Cleaning staff take this wall off by hand to reach a sweeper's brush roller; in place, it closes the rear of the roller's housing and passes litter into a hopper. It hangs between two cheeks, 2 mm thick and 324 mm apart inside, each with an upward-open slot 2.4 mm wide and 10 mm deep. Heights count from the slots' floor: the hopper's mouth, 250 × 50 mm, is centred at 108 mm; the housing has two M5 threads for the wall at 147 mm, ±152 mm from the middle; a rubber skirt is screwed on with four M4 at -32 mm, ±45 and ±135 mm. The ground can come as near as -44 mm. Flying grit strikes the front, and 500 are needed yearly.

The wall has to lift out easily and need no hinge, so it is a flat plate with shoulders. I cut it by laser from 2 mm aluminium 5052: about 0.28 kg, against 0.8 kg in steel, and free to slide in the 2.4 mm slots.

The upper part is 328 mm wide and reaches through both cheeks; below the slots' floor the plate narrows to 323 mm and fits between them with 0.5 mm a side. The steps form the shoulders that carry it. Its foot ends at -39 mm, 5 mm above the nearest ground, and the skirt closes the rest. The opening matches the hopper's 250 × 50 mm, with 10 mm corners. Two 5.5 mm holes take thumb screws, which need no tool, and four 5.4 mm holes hold M4 clinch nuts, so the skirt can be changed without loose nuts.

Square corners, and the sharp edges that laser cutting leaves, could cut the hands that lift the plate. So the two top corners and the two at the foot are rounded to 3 mm, and all edges are deburred after cutting, the opening's too. Only the four nut holes stay as cut, since the nuts need that metal to clinch. The shoulders stay square: they are 2.5 mm wide, and a 3 mm rounding would take their whole seat.

CAD program (FreeCAD, mm):

```python
"""Deck wall. It hangs in the cheeks by its shoulders; with two thumb screws undone it lifts out, and the roller lies open.

y points up, and y = 0 lies 66 mm above the slots' floor; the face at z = 0 is the front, toward the roller.
All edges are deburred after cutting, except those of the clinch nuts' holes.
"""

import FreeCAD as App
import Part
from FreeCAD import Vector

SIDES = (-1, 1)
CLEAR = {3: 3.4, 4: 4.5, 5: 5.5, 6: 6.6, 8: 9}  # ISO 273 clearance holes
CLINCH = {4: (5.4, 7.9, 2), 5: (6.4, 8.7, 2), 6: (8.7, 11, 4)}  # hole, body and height of self-clinching nuts
NUT_HOLE = {d: sizes[0] for d, sizes in CLINCH.items()}
SHEET = 2
PIVOT = (-105, 122)
END_PLAY = 0.5
DECK_Y = 162
DECK_FOOT = -105
BACK_HOOK = (-66, -56)
BACK_TOP = 91
BACK_SCREWS = [(side * 152, 81) for side in SIDES]
DECK_OUT = DECK_Y + SHEET
MOUTH_Z = 164
MOUTH = (250, 50)
STRIP_W = 14
CROSS_SCREW_Y = (-135, -45, 45, 135)
WALL_CORNER_R = 3  # at the top and the foot, for the hands that lift it; the shoulders stay square


def shifted(spots, by):
    return [(x + by[0], y + by[1]) for x, y in spots]


def upright(shape):
    return [e for e in shape.Edges if abs(e.Vertexes[0].Z - e.Vertexes[-1].Z) > SHEET / 2]


def panel(size, radius, centre=(0, 0)):
    corner = Vector(centre[0] - size[0] / 2, centre[1] - size[1] / 2, 0)
    plate = Part.makeBox(size[0], size[1], SHEET, corner)
    return plate.makeFillet(radius, upright(plate)) if radius else plate


def span(u, v, radius=0):
    return panel((abs(u[1] - u[0]), abs(v[1] - v[0])), radius, (sum(u) / 2, sum(v) / 2))


def drill(shape, spots, d):
    return shape.cut([Part.makeCylinder(d / 2, SHEET + 2, Vector(x, y, -1)) for x, y in spots])


CROSS_SCREWS = [(y, 0) for y in CROSS_SCREW_Y]
SKIRT_ROW = DECK_FOOT + STRIP_W / 2

wall = span((-DECK_OUT, DECK_OUT), (BACK_HOOK[0], BACK_TOP))
wall = wall.fuse(span((END_PLAY - DECK_Y, DECK_Y - END_PLAY), (DECK_FOOT, 0))).removeSplitter()
upright_edges = [
    e for e in upright(wall)
    if min(abs(e.CenterOfMass.y - DECK_FOOT), abs(e.CenterOfMass.y - BACK_TOP)) < 0.01
]
wall = wall.makeFillet(WALL_CORNER_R, upright_edges)
wall = wall.cut(panel(MOUTH, 10, (0, MOUTH_Z - PIVOT[1])))
wall = drill(wall, shifted(CROSS_SCREWS, (0, SKIRT_ROW)), NUT_HOLE[4])
wall = drill(wall, BACK_SCREWS, CLEAR[5])

result = wall
Part.show(result)
```
